A refrigerator's second displacer has a piston seal that must be replaceable. The part below the seal supports it and lets helium into the displacer.

Heights are from the first displacer's cold face, on which the part stands:

- Inside: a link, 11.6 mm thick up to 9 mm and 18 mm above that, with two 4 mm gas ports at 6 mm.
- Above: the seal's heel at 29.7 mm, 18 to 22 mm across, to be supported over nearly its full width.
- Outside: a steel cylinder of 22 mm bore. At the top of the stroke its mouth comes down to 2.5 mm, yet gas must still pass freely between the ports and the space below the mouth.
- With the link pulled out of the first displacer, the part slides off downward by hand.
- 72 strokes of 25 mm a minute, about 77 K, no lubricant.
- 400 needed a year.

Gas has to reach the ports even when they are inside the cylinder, and this decides the outside shape. Up to 25.7 mm the sleeve is 21.2 mm across. The 0.4 mm gap round it has π × 21.6 × 0.4 = 27 mm², about as much as two 4 mm holes with 25 mm². At 21.8 mm all the way, only 7 mm² would remain.

The last 4 mm do widen to 21.8 mm. There the sleeve carries the seal, and a gap of 0.1 mm leaves the heel almost nothing to creep into.

Three 4 mm drillings at 6 mm, turned 60° from each other, give six holes. They face the thin part of the link, where gas can run round inside the sleeve, so nobody has to line up the ports.

Two holes would be too few. Inside the cylinder, gas gets from the 0.4 mm gap into a hole only over its rim, and two rims have 2 × π × 4 × 0.4 = 10 mm², well under half of the link's 25 mm². Six rims have 6 × π × 4 × 0.4 = 30 mm².

The 18.1 mm bore slides on the 18 mm land by hand. Standing between displacer and seal, the sleeve needs no fastener. I turn it from cloth phenolic, which runs dry beside the steel bore and conducts little heat. Its thinnest wall is 1.55 mm.

The part in OpenSCAD (millimetres):

```openscad
// Seal sleeve.

$fn = 96;

BORE_2 = 22;
SLIDE_2 = BORE_2 - 0.2;
LAND_2 = 18;
GAS_PORT = 4;
LINK_PORT = 6;
LINK_L = 33;
SEAL_2_H = 3;
SEAL_2_Z = LINK_L - SEAL_2_H - 0.3;

// A turned outline [[diameter, z], ...]
SEAL_SLEEVE = [
    [BORE_2 - 0.8 - 2 * 0.3, 0],
    [BORE_2 - 0.8, 0.3],
    [BORE_2 - 0.8, SEAL_2_Z - 4],
    [SLIDE_2, SEAL_2_Z - 4],
    [SLIDE_2, SEAL_2_Z],
    [LAND_2 + 0.1, SEAL_2_Z],
    [LAND_2 + 0.1, 0]
];

module turned(outline) {
    rotate_extrude()
        polygon([for (p = outline) [p[0] / 2, p[1]]]);
}

difference() {
    turned(SEAL_SLEEVE);
    // Three drillings give six holes
    for (a = [0, 60, 120])
        translate([0, 0, LINK_PORT])
            rotate([0, 90, a])
                cylinder(d = GAS_PORT, h = 2 * BORE_2, center = true);
}
```
